Lower rear body of a robotic mower; hosed down; 3,000 a year. Datum: ground under the axle's middle; x left, y tailwards, z up, mm.
- Gearmotors: 42 cans, 68 flanges upright at x ±147, z 126; four M4 on a 53 circle; 15 Nm.
- Body joint: same flange at y −53, z 134, but cut flat on top at z 166.7 to pass under the tub's rim; 13 Nm pitch.
- Cover: foam seal on z 170; 9.4 bosses at (±118, −37, 222), (±52, −37, 222), (±131, 86, 188), (±34, 143, 174), M4 from below; spacing scatters 0.9.
- Battery from below: 186 × 78, centre y 90, top z 152; M4 at (±82, 62/118); socket (79, 90).
- Board: holes (±54, 82±30), z 170.
- Dock: tongue 90 wide; contacts 4 thick, x ±65, z 157.
- Handle: 4 mm pins, y 176, z 175; 180 N; must clear the cover.
- M12 vent: (0, 141).
- Twist buffers strike at (±60, −60, 167).
- Room: wheels from x ±153; nothing below z 80.

So many seats at different heights call for one injection moulding. Glass-filled polypropylene is stiff and hardly swells in water. The general wall is 3 mm with 0.6° of draft. Motor and joint flanges need upright faces, so flat pads stand out of the sloping walls.

The battery bay and dock recess are pushed up into the floor, which keeps battery and tongue outside the sealed space. The cover's screws run up hollow posts for the same reason. Ribs tie these posts to the walls.

The post tops are cups 10.4 mm wide for the 9.4 mm bosses, with 4.8 mm screw holes, because the two mouldings shrink differently. The two tail cups are only 9.8 mm along y, so the cover can't drift into the handle.

Contact slots are 4.3 mm wide, which leaves room for plating and sealant. The handle's pins press into blind 3.96 mm seats in two ears. Rows of fins close the tail on both sides.

The model, in CadQuery:

```python
"""Rear tub."""

import math
import cadquery as cq

WALL = 3
DRAFT = 1
TUB_DRAFT = 0.6
GASKET = 2
INSERT_D = 5
INSERT_L = 8
PILOT_SMALL, PILOT = 2.3, 3.1  # for 2.9 and 3.9 thread-forming screws
CLEAR = {3: 3.4, 4: 4.5, 5: 5.5, 6: 6.6}
SIDES = (1, -1)
AXLE_Z = 126
PIVOT_Z = 134
GEAR_D = 42
PAD_X = 147
FLANGE_D = 68
FLANGE_SCREW_R = 26.5
FLANGE_BORE = GEAR_D + 0.4
REAR_PLAN = [(149, -62, 8), (149, 135, 8), (112, 161, 150), (66, 181, 40)]
REAR_TUB = [(146, -52, 8), (146, 123, 8), (80, 159, 20)]
REAR_FLOOR = [(-70, 200), (-70, 114), (-38, 88, 10), (44, 88, 5), (50, 100, 4), (130, 113, 50), (200, 113), (200, 200)]
REAR_SEAM = 172
REAR_RIM = REAR_SEAM - GASKET
FIN_X, FIN_PITCH, FINS, TAIL_Z = 82, 9, 8, 113
NOTCH_X = 74
DOCK_X = 47
TAIL_Y = 180
BAY, BAY_Z = (96, 48, 132), 152
REAR_SCREWS = [(118, -37, 222), (52, -37, 222), (131, 86, 188), (34, 143, 174)]  # x, y, height of the joint
REAR_CUP, REAR_HOLE = 10.4, 4.8  # room for the cover's bosses and screws (ISO 273 coarse), as tub and cover shrink differently
TAIL_CUP = 9.8  # the two cups in the tail are slots of this width, which keep the cover clear of the handle
POST_TIES = [(0, -15), (0, -15), (15, 0), (0, 14)]  # a rib from each screw post to the wall
CONTACT_X, CONTACT_Z, CONTACT_T, CONTACT_SUNK = 65, 157, 4, 1
CONTACT_SLOT = CONTACT_T + 0.3  # room for the plated shank and its sealant
LINTEL_Z, SCOOP = 161, [(52, 183), (36, 174, 20)]  # the lintel is scooped for the fingers
HANDLE_Y = 176
HANDLE_Z = 175
ARM_X = 60
HANDLE_PIN_SEAT, HANDLE_PIN_X = 3.96, 50  # blind seat for a 4 mm pin, whose outer end the cover shuts in
VENT = (0, 141)
BATTERY_Y = 90
BATTERY_SCREWS = [(82, 62), (82, 118)]
PLUG_X = 79
BOARD_Y = 82
BOARD_Z = 170
BOARD_HOLES = (54, 30)
BOARD_RESTS = (88, 27)
PIVOT_PAD = -53


def tan(degrees):
    return math.tan(math.radians(degrees))


def polar(r, degrees):
    return r * math.cos(math.radians(degrees)), r * math.sin(math.radians(degrees))


def ring_of(r, count=4, start=45):
    return [polar(r, start + 360 * k / count) for k in range(count)]


def paired(points):
    """Each point and its mirror image."""
    return [(s * p[0], *p[1:]) for p in points for s in SIDES]


def corners(x, y, middle=0):
    return paired([(x, middle - y), (x, middle + y)])


def both(half):
    return half + [(-p[0], *p[1:]) for p in reversed(half) if p[0]]


def oblong(x, y0, y1, r):
    return both([(x, y0, r), (x, y1, r)])


def joined(shapes):
    return shapes[0].fuse(*shapes[1:])


def corner_arcs(points, by=0.0, z=0.0):
    """Start, middle, end, centre and angle of each corner's arc, with the outline moved inward by so much."""
    spots = [cq.Vector(p[0], p[1], z) for p in points]
    turn = math.copysign(1, sum(a.cross(b).z for a, b in zip(spots, spots[1:] + spots[:1])))
    arcs = []
    for k, spot in enumerate(spots):
        into, away = (spot - spots[k - 1]).normalized(), (spots[(k + 1) % len(spots)] - spot).normalized()
        bend = math.atan2(into.cross(away).z, into.dot(away))
        left = cq.Vector(-into.y - away.y, into.x + away.x, 0).normalized()
        spot = spot + left * (turn * by / math.cos(bend / 2))
        r = points[k][2] if len(points[k]) > 2 else 0
        r = r and max(r - by * turn * math.copysign(1, bend), 0.3)
        reach, centre = r * abs(math.tan(bend / 2)), spot + left * math.copysign(r / math.cos(bend / 2), bend)
        arcs.append((spot - into * reach, centre - left * math.copysign(r, bend), spot + away * reach, centre, math.degrees(bend) * bool(r)))
    return arcs


def outline(points, by=0.0, z=0.0):
    """A face from corners (x, y, radius)."""
    arcs, edges = corner_arcs(points, by, z), []
    for arc, following in zip(arcs, arcs[1:] + arcs[:1]):
        if arc[4]:
            edges.append(cq.Edge.makeThreePointArc(*arc[:3]))
        if (arc[2] - following[0]).Length > 1e-6:
            edges.append(cq.Edge.makeLine(arc[2], following[0]))
    return cq.Face.makeFromWires(cq.Wire.assembleEdges(edges))


def corner_cone(a, b):
    """The conical face between a corner's arcs a and b."""
    section = cq.Wire.makePolygon([a[3], a[0], b[0], b[3]], close=True)
    sector = cq.Solid.revolve(section, [], abs(a[4]), a[3], a[3] + cq.Vector(0, 0, math.copysign(1, a[4])))
    return next(face for face in sector.Faces() if face.geomType() == "CONE")


def tower(points, z0, z1, draft=DRAFT, by=0.0):
    """An outline at z0, extruded to z1 and narrowing by the draft; its walls are planes and cones."""
    if not draft:
        return cq.Solid.extrudeLinear(outline(points, by, z0), cq.Vector(0, 0, z1 - z0))
    far = by + abs(z1 - z0) * tan(draft)
    pairs = list(zip(corner_arcs(points, by, z0), corner_arcs(points, far, z1)))
    faces = [outline(points, by, z0), outline(points, far, z1)]
    for (a, b), (c, d) in zip(pairs, pairs[1:] + pairs[:1]):
        faces.append(cq.Face.makeFromWires(cq.Wire.makePolygon([a[2], c[0], d[0], b[2]], close=True)))
        if a[4]:
            faces.append(corner_cone(a, b))
    return cq.Solid.makeSolid(cq.Shell.makeShell(faces)).fix()


def along_x(points, x0, x1, by=0.0):
    """An outline in (y, z), extruded from x0 to x1."""
    plane = cq.Plane((x0, 0, 0), (0, 1, 0), (1, 0, 0))
    return cq.Solid.extrudeLinear(outline(points, by).moved(cq.Location(plane)), cq.Vector(x1 - x0, 0, 0))


def along_y(points, y0, y1, by=0.0):
    """An outline in (x, z), extruded from y0 to y1."""
    plane = cq.Plane((0, y0, 0), (1, 0, 0), (0, -1, 0))
    return cq.Solid.extrudeLinear(outline(points, by).moved(cq.Location(plane)), cq.Vector(0, y1 - y0, 0))


def block(x0, x1, y0, y1, z0, z1):
    return cq.Solid.makeBox(abs(x1 - x0), abs(y1 - y0), abs(z1 - z0), cq.Vector(min(x0, x1), min(y0, y1), min(z0, z1)))


def peg(d, z0, z1, draft=0.0, at=(0, 0)):
    """A round of diameter d at z0, narrowing toward z1 by the draft."""
    start, way, length = cq.Vector(at[0], at[1], z0), cq.Vector(0, 0, z1 - z0), abs(z1 - z0)
    if draft:
        return cq.Solid.makeCone(d / 2, d / 2 - length * tan(draft), length, start, way)
    return cq.Solid.makeCylinder(d / 2, length, start, way)


def rod(d, start, way, length):
    return cq.Solid.makeCylinder(d / 2, length, cq.Vector(*start), cq.Vector(*way))


def rib(a, b, z0, z1, t=2.0):
    """A drafted rib from a to b, t thick at its root z0."""
    across = cq.Vector(a[1] - b[1], b[0] - a[0], 0).normalized() * (t / 2)
    return tower([(p[0] + s * across.x, p[1] + s * across.y) for p, s in ((a, 1), (b, 1), (b, -1), (a, -1))], z0, z1, TUB_DRAFT)


def blended(body, r):
    """The body with the rim of its bottom rounded."""
    under = [edge for face in body.faces().vals() if face.normalAt().z < -0.3 for edge in face.Edges()]
    rim = [edge for edge in under if sum(edge.isSame(other) for other in under) == 1]
    return body.newObject(rim).fillet(r)


def chimney(at, z0, z1, cup=9.8, hole=CLEAR[4], slot=0):
    """A hollow post from the floor at z0 that holds a screw's head under z1, with a cup for the cover's boss: the post and its bore. slot: the cup's width along y, if it is oblong."""
    slope = (z1 - z0) * tan(TUB_DRAFT)
    post = peg(13 + 2 * slope, z0 + 1, z1 + 2, TUB_DRAFT, at)
    if slot:
        seat = tower(oblong(cup / 2, -slot / 2, slot / 2, slot / 2), z1, z1 + 3, 0).moved(cq.Location((at[0], at[1], 0)))
    else:
        seat = peg(cup, z1, z1 + 3, 0, at)
    return post, [peg(8.6 + 2 * slope, z0 - 1, z1 - WALL, TUB_DRAFT, at), peg(hole, z1 - 4, z1 + 1, 0, at), seat]


def pilot(z0, z1, at, d=PILOT):
    """A cored hole for a thread-forming screw that goes in at z0."""
    return peg(d + 0.15, z0, z1, TUB_DRAFT, at)


def insert_hole(z0, z1, at):
    """The seat of an insert that goes in upward from z0, and the core hole behind it."""
    return peg(INSERT_D, z0 - 1, z0 + INSERT_L, 0, at).fuse(peg(INSERT_D - 0.6, z0, z1, TUB_DRAFT, at))


def boss(d, z0, z1, at):
    """A drafted boss from its root z0 to its tip z1, d across at the tip."""
    return peg(d + 2 * abs(z1 - z0) * tan(TUB_DRAFT), z0, z1, TUB_DRAFT, at)


def battery_bay(by=0.0):
    return tower(oblong(BAY[0] + 1, BAY[1], BAY[2], 6), 80, BAY_Z + by, TUB_DRAFT, -by)


def rear_tub_body(by=0.0):
    body = cq.Workplane(obj=tower(both(REAR_TUB), REAR_RIM + by, 80, TUB_DRAFT, by)).intersect(along_x(REAR_FLOOR, -160, 160, by))
    return (
        blended(body, 4 - by)
        .cut(battery_bay(by))
        .cut(tower(oblong(DOCK_X, 110, 200, 3), 100, BAY_Z + by, TUB_DRAFT, -by))
        .cut(tower(oblong(21, -22, 38, 3), 80, 102 + by, 3, -by))  # ribbed channel under the pivot
    )


def rear_floor_z(y):
    line = cq.Edge.makeLine(cq.Vector(0, y, 0), cq.Vector(0, y, 300))
    return min(v.Z for v in along_x(REAR_FLOOR, -1, 1).intersect(line).Vertices())


def rear_chimneys():
    return [chimney((x, y), BAY_Z, z, REAR_CUP, REAR_HOLE, TAIL_CUP) if abs(x) < DOCK_X else chimney((x, y), rear_floor_z(y) - 6, z, REAR_CUP, REAR_HOLE) for x, y, z in paired(REAR_SCREWS)]


def flange_holes():
    """The bore and four screw holes of a gear or pivot flange, through a wall under z = 0."""
    return [peg(FLANGE_BORE, 1, -6.5), *(peg(CLEAR[4], 1, -6.5, 0, p) for p in ring_of(FLANGE_SCREW_R))]


GEAR_PLACES = [cq.Location(cq.Plane((s * PAD_X, 0, AXLE_Z), (0, s, 0), (s, 0, 0))) for s in SIDES]
HOUSING = cq.Location(cq.Plane((0, PIVOT_PAD, PIVOT_Z), (1, 0, 0), (0, -1, 0)))


def flange_pads(top):
    """Upright seats for the two gear flanges and the pivot's, standing out of the drafted walls."""
    r = FLANGE_D / 2 + 0.5
    gear, pivot = ([(-r, z - r, r - 0.1), (r, z - r, r - 0.1), (r, top), (-r, top)] for z in (AXLE_Z, PIVOT_Z))
    return [*(along_x(gear, s * (PAD_X - 2.6), s * PAD_X) for s in SIDES), along_y(pivot, PIVOT_PAD + 2.6, PIVOT_PAD)]


def contact_slot(side):
    """The slot for a charging contact's shank, and the recess in which its head lies."""
    x = side * CONTACT_X
    recess = along_y([(x - 4, REAR_RIM), (x - 4, CONTACT_Z - 12, 3), (x + 4, CONTACT_Z - 12, 3), (x + 4, REAR_RIM)], TAIL_Y - 0.1 - CONTACT_SUNK, 220)
    return [block(x - CONTACT_SLOT / 2, x + CONTACT_SLOT / 2, 154, 220, CONTACT_Z - 5, CONTACT_Z + 5), recess]


tub = rear_tub_body().union(tower(both(REAR_PLAN), REAR_RIM, REAR_RIM - WALL, 2))

behind = tower(both(REAR_PLAN), REAR_RIM - 1, TAIL_Z + 0.5, DRAFT, 0.6)
fins = [rib((s * x, 112), (s * x, 190), REAR_RIM - 1, TAIL_Z - 1, 3) for x in range(FIN_X, FIN_X + FINS * FIN_PITCH, FIN_PITCH) for s in SIDES]
tub = tub.union(joined([fin.intersect(behind).cut(battery_bay()) for fin in fins]))

tail = oblong(NOTCH_X, 150, TAIL_Y, 3)
hollows = [tower([(s * (DOCK_X + 2.4), 140, 2), (s * (NOTCH_X - 2.6), 140, 2), (s * (NOTCH_X - 2.6), TAIL_Y - 2.6, 2), (s * (DOCK_X + 2.4), TAIL_Y - 2.6, 2)], TAIL_Z, REAR_RIM - WALL, TUB_DRAFT) for s in SIDES]
lintel = tower(both(SCOOP), REAR_RIM + 1, BAY_Z - 2, TUB_DRAFT, -3.2)
dock = [tower(oblong(DOCK_X, 110, 200, 3), 100, BAY_Z, TUB_DRAFT), tower(oblong(DOCK_X - 0.6, 140, 182, 2), BAY_Z - 1, REAR_RIM - WALL, TUB_DRAFT).cut(lintel)]
dock.append(along_y(both([(DOCK_X - 0.6, BAY_Z - 1), (DOCK_X - 0.8, LINTEL_Z, 5)]), 165, 200))
tub = tub.union(tower(tail, REAR_RIM, TAIL_Z + 0.5, TUB_DRAFT).cut(*hollows, *dock))
tub = tub.cut(tower(both(SCOOP), BAY_Z, REAR_RIM + 1, TUB_DRAFT, -0.2))

tub = tub.union(joined([rib((-22, y), (22, y), 103, 89, 2.2) for y in range(-10, 30, 9)]))
tub = tub.union(joined([along_x([(98, 112), (106, 90, 3), (120, 90, 3), (122, 114)], s * 135, s * 150).intersect(rib((s * 143.2, 90), (s * 143.2, 130), 114, 89, 3.4)) for s in SIDES]))  # skids
tub = tub.union(joined(flange_pads(REAR_RIM - 1)))
tub = tub.cut(rear_tub_body(WALL))

within = rear_tub_body(1).val()
above_floor = along_x(REAR_FLOOR[1:-1] + [(200, 300), (-70, 300)], -160, 160, 1)
tub = tub.union(joined([post.intersect(above_floor) for post, _ in rear_chimneys()]))
ties = [rib((s * x, y), (s * (x + dx), y + dy), 90, REAR_RIM - 1, 3.2) for (x, y, _), (dx, dy) in zip(REAR_SCREWS, POST_TIES) for s in SIDES]
tub = tub.union(joined([tie.intersect(within) for tie in ties]))
tub = tub.union(joined([boss(d, BAY_Z + 2, BOARD_Z, p) for d, spots in ((8, BOARD_HOLES), (4, BOARD_RESTS)) for p in corners(*spots, BOARD_Y)]))
tub = tub.union(joined([boss(10, BAY_Z + 2, BAY_Z + 12, p) for p in paired(BATTERY_SCREWS)]))
tub = tub.union(joined([boss(6, BAY_Z + 2, BAY_Z + 11, (PLUG_X, BATTERY_Y + s * 16)) for s in SIDES]))
tub = tub.union(joined([rib((s * 97, 60), (s * 144, 60), 100, 150, 2.6).intersect(within) for s in SIDES]))
tub = tub.union(joined([rib((s * (ARM_X - 2.65), 165), (s * (ARM_X - 2.65), 179), REAR_RIM - 1, 187, 4.4) for s in SIDES]))  # handle ears
tub = tub.union(joined([rib((s * (HANDLE_PIN_X - 2), HANDLE_Y), (s * (ARM_X - 0.5), HANDLE_Y), REAR_RIM - 1, HANDLE_Z + 4.5, 8.4) for s in SIDES]))

tub = tub.cut(joined([bore for _, bores in rear_chimneys() for bore in bores]))
tub = tub.cut(joined([peg(4, BOARD_Z, BAY_Z + WALL, 0, p) for p in corners(*BOARD_HOLES, BOARD_Y)]))
tub = tub.cut(joined([insert_hole(BAY_Z, BAY_Z + 9.8, p) for p in paired(BATTERY_SCREWS)]))
tub = tub.cut(joined([pilot(BAY_Z + 11, BAY_Z + 2.5, (PLUG_X, BATTERY_Y + s * 16), PILOT_SMALL) for s in SIDES]))
tub = tub.cut(block(PLUG_X - 6.5, PLUG_X + 6.5, BATTERY_Y - 11, BATTERY_Y + 11, BAY_Z - 1, BAY_Z + 4))
tub = tub.cut(peg(12.2, BAY_Z - 1, BAY_Z + 4, 0, VENT))
tub = tub.cut(joined([hole.moved(p) for p in (*GEAR_PLACES, HOUSING) for hole in flange_holes()]))
tub = tub.cut(joined([rod(HANDLE_PIN_SEAT, (s * HANDLE_PIN_X, HANDLE_Y, HANDLE_Z), (s, 0, 0), ARM_X - HANDLE_PIN_X) for s in SIDES]))
tub = tub.cut(joined([cut for s in SIDES for cut in contact_slot(s)]))

result = tub
```
